In an air-cooled alternator, the laminated stator core sits inside a steel tube. Six of these parts, evenly spaced round the core, hold it there and leave a passage for cooling air.

Requirements:
- Core: 380 mm outside diameter, 250 mm long, of weldable electrical steel.
- Tube: 404 mm bore, 4 mm mild steel, on the same axis. The core slides in endwise with the six parts already on it.
- At least 75% of the ring-shaped gap must stay open to air along the axis.
- Torque between core and tube: 420 N m in service. Take ten times that for a short circuit.
- The core's windings go in only after core and tube are joined.
- Quantity: 1,800 a year.

Since no winding is present yet, heat does no harm, and the bar can be welded to both core and tube. That points to S235.

Its inner face is an arc of 190 mm radius that lies flat on the core. The outer face has a radius of 201.85, which leaves 0.15 mm to the tube for sliding in. Milling two arcs on 1,800 bars would be slow. A drawn section has both arcs already, and each bar is then one saw cut; a year needs only 450 m.

The bar is 30 mm wide. Six of them fill about 15% of the gap, so 85% stays open. It runs the core's full 250 mm and so supports every lamination.

In a short circuit, each bar takes 4,200 / 0.19 / 6 = 3.7 kN. Over 30 x 250 mm that is 0.5 MPa in shear. The welds, not the bar, decide the strength.

The model, in OpenSCAD:

```openscad
// Frame bar.

$fn = 720;

WELD_GAP = 0.3;
STATOR_OD = 380;
CORE_ZS = [205, 455];
CORE_L = CORE_ZS[1] - CORE_ZS[0];
SHELL_BORE = 404;
FRAME_BAR_W = 30;

// Holds the core off the shell, so that air passes between them. It is welded
// to the bare core and then into the shell, before the winding goes in.
module frame_bar() {
    linear_extrude(height = CORE_L)
        intersection() {
            translate([-STATOR_OD / 2, 0])
                difference() {
                    circle(d = SHELL_BORE - WELD_GAP);
                    circle(d = STATOR_OD);
                }
            square([2 * FRAME_BAR_W, FRAME_BAR_W], center = true);
        }
}

frame_bar();
```
